We need a seat for the waist motor of a palletizing robot, 150 a year. It stands on the 20 mm mild-steel floor of a welded turret, over a 76 mm hole, and becomes part of that turret. Datum: the hole's axis at the floor's top.

The motor's face lies 25 mm above the datum. Its flange is 176 mm square. Its pilot is 114.3 mm across and 4 mm long, and it takes four M12 screws on a 200 mm circle, on the diagonals. An O-ring of 1.5 mm cord lies round the pilot.

A pinion on the shaft, 67.5 mm across, meets its wheel about 60 mm below the motor's face, where the mesh pushes with up to 2.4 kN. The shaft must stand parallel to the wheel's axis. The space under the motor is full of grease and must stay tight.

Parallelism decides how this is made. Whatever I machine beforehand, welding will tilt it. So I cut the pad from 30 mm S235 plate by plasma, weld it on, and face it to 25 on the finished turret.

The pad is 180 square, just over the motor's flange. The rough hole is 108. Against the floor's 76 that leaves a ledge of 16 all round, where a seal weld closes the grease room. The pilot's seat of 114.3 is cut only 8 deep, below a recess of 120.3 x 1.15 for the O-ring. It ends about 16 above the floor, so boring never touches that weld.

The M12 threads run through the full 25. Four sunk holes on a 146 circle hold the pad in the welding jig and on the mill. They lie outside the O-ring and under the motor.

The model, in CadQuery:

```python
"""Motor pad. Its face and the pilot's seat are cut on the welded and stress-relieved turret. The seat ends well above the seal weld at the foot of the hole."""

import cadquery as cq
from math import cos, radians, sin

TOOLING = 6.6
TOOLING_SINK = (14, 8)
MOTOR_PAD = 25
MOTOR_PAD_HOLE = 108
MOTOR_PAD_SEAT = 8
MOTOR_PAD_CIRCLE = 146
MOTOR_SIDE = 176
MOTOR_PILOT = 114.3
MOTOR_CIRCLE = 200
MOTOR_SCREW = 12
PILOT_RECESS = 6
PILOT_RECESS_DEEP = 1.15
POINT = 0.3  # length of a twist drill's point, in diameters


def polar(radius, angle):
    return radius * cos(radians(angle)), radius * sin(radians(angle))


def ring(count, circle, first=0):
    return [polar(circle / 2, first + k * 360 / count) for k in range(count)]


# Plate with the pilot's recess and seat
pad = (
    cq.Workplane("XY")
    .rect(MOTOR_SIDE + 4, MOTOR_SIDE + 4)
    .extrude(MOTOR_PAD)
    .edges("|Z")
    .fillet(15)
    .faces(">Z")
    .workplane()
    .hole(MOTOR_PAD_HOLE)
    .faces(">Z")
    .workplane()
    .hole(MOTOR_PILOT + PILOT_RECESS, PILOT_RECESS_DEEP)
    .faces(">Z")
    .workplane()
    .hole(MOTOR_PILOT, PILOT_RECESS_DEEP + MOTOR_PAD_SEAT)
)

# Lead-in at the mouth of the seat
seat_level = MOTOR_PAD - PILOT_RECESS_DEEP
pad = (
    pad.edges("%CIRCLE")
    .filter(lambda e: abs(e.radius() - MOTOR_PILOT / 2) < 0.01 and abs(e.Center().z - seat_level) < 0.01)
    .chamfer(0.5)
)

# Motor bolts and tooling holes
sink, sink_deep = TOOLING_SINK
drill = (
    cq.Workplane("XZ")
    .polyline([(0, 0), (sink / 2, 0), (sink / 2, -sink_deep), (0, -sink_deep - POINT * sink)])
    .close()
    .revolve(360, (0, 0), (0, 1))
    .val()
)
pad = (
    pad.faces(">Z")
    .workplane(origin=(0, 0, MOTOR_PAD))
    .pushPoints(ring(4, MOTOR_CIRCLE, 45))
    .hole(MOTOR_SCREW)
    .faces(">Z")
    .workplane(origin=(0, 0, MOTOR_PAD))
    .pushPoints(ring(4, MOTOR_PAD_CIRCLE))
    .hole(TOOLING)
)
for x, y in ring(4, MOTOR_PAD_CIRCLE):
    pad = pad.cut(cq.Workplane(obj=drill).translate((x, y, MOTOR_PAD)))

result = pad
```
